Two of these plates form the sides of a press's C-frame, 400 plates a year. The ram pushes its head up and its bed down with 8 kN in all, on a line at y = 242. Stiffness matters, because the print shows any tilt.

y runs back from the cabinet's front, z up from the floor. Welded between or against the two plates are:
- a head plate, y 150 to 383, z 1,025 to 1,044;
- a front plate, y 150 to 159.5, from there up to z = 1,145;
- a base plate with its underside at z = 728.5, y 165 to 430;
- a closing plate, bent to suit your back edge.

A foil rail bolts to the column's front face at y = 430 with two M8 screws per side, z = 970 and 991. Cable sleeves need 14 mm holes at y = 525, z = 875 and 982, and an earth screw M4 sits at (500, 660). The frame must offer a hold for lifting. Stay within y = 645 and above z = 550.

Each plate carries 4 kN. I cut it as a single C from 15.88 mm S235, so that no weld crosses the column.

The column runs from y = 430 to 610. Its bending stress is 4,000 N x 278 mm / 85,800 mm³ = 13 MPa. The lower jaw is 108 mm deep at its root, where 4,000 x 188 / 31,200 gives 24 MPa. In the upper jaw a 10 mm lifting hole comes close to the lower edge; counting only the steel above it, I get 46 MPa. These low stresses are the price of stiffness.

The thickness also leaves 3.9 mm on each side of the M8 threads, which are drilled 22 mm deep into the front edge. A notch seats the head plate. Where the load is small I take steel away: the lower jaw's front corner is cut off, and the top slopes down to the back at 18°.

Both sides use the same plate.

CAD program (FreeCAD, mm):

```python
"""Frame side, drawn flat: x runs back from the cabinet's front (the brief's y), y up from the floor (the brief's z), z through the thickness."""

from math import radians, tan

import FreeCAD as App
import Part
from FreeCAD import Vector

PLATE_3_8 = 9.53
PLATE_5_8 = 15.88
PLATE_3_4 = 19.05

TOP = 737
DECK_TOP = TOP + PLATE_3_8
HEAD_Y = 150
THROAT_Y = 430
BACK_Y = 610
HEAD_Z, HEAD_END, FRAME_TOP, SHOULDER_Y, SHOULDER_SLOPE, THROAT_Z = 1025, 383, 1145, 335, 18, 1003
JAW_Y, JAW_Z = 165, 620  # lower jaw of the C
BASE_T = 18
CYLINDER_Z, BASE_Z = HEAD_Z + PLATE_3_4, DECK_TOP - BASE_T
SHOULDER_Z = FRAME_TOP - (BACK_Y - SHOULDER_Y) * tan(radians(SHOULDER_SLOPE))
LEAD_Y, LEAD_ZS, LEAD_D, LIFT_HOLE = 525, (875, 982), 14, (380, 1058)
FRAME_EARTH = (500, 660)
RAIL_SCREW_ZS = (970, 991)

face = HEAD_Y + PLATE_3_8
outline = [(JAW_Y, BASE_Z), (THROAT_Y, BASE_Z), (THROAT_Y, THROAT_Z), (HEAD_END, HEAD_Z), (HEAD_END, CYLINDER_Z), (face, CYLINDER_Z),
           (face, FRAME_TOP), (SHOULDER_Y, FRAME_TOP), (BACK_Y, SHOULDER_Z), (BACK_Y, JAW_Z), (JAW_Y + 120, JAW_Z), (JAW_Y, JAW_Z + 60)]
wire = Part.makePolygon([Vector(x, y, 0) for x, y in outline + outline[:1]])
side = Part.Face(wire).extrude(Vector(0, 0, PLATE_5_8))

holes = [((LEAD_Y, z), LEAD_D) for z in LEAD_ZS] + [(FRAME_EARTH, 4), (LIFT_HOLE, 10)]
drills = [Part.makeCylinder(d / 2, PLATE_5_8 + 2, Vector(x, y, -1)) for (x, y), d in holes]

rail_screws = [
    Part.makeCylinder(8 / 2, 22, Vector(THROAT_Y, z, PLATE_5_8 / 2), Vector(1, 0, 0))
    for z in RAIL_SCREW_ZS
]

result = side.cut(drills + rail_screws)
Part.show(result)
```
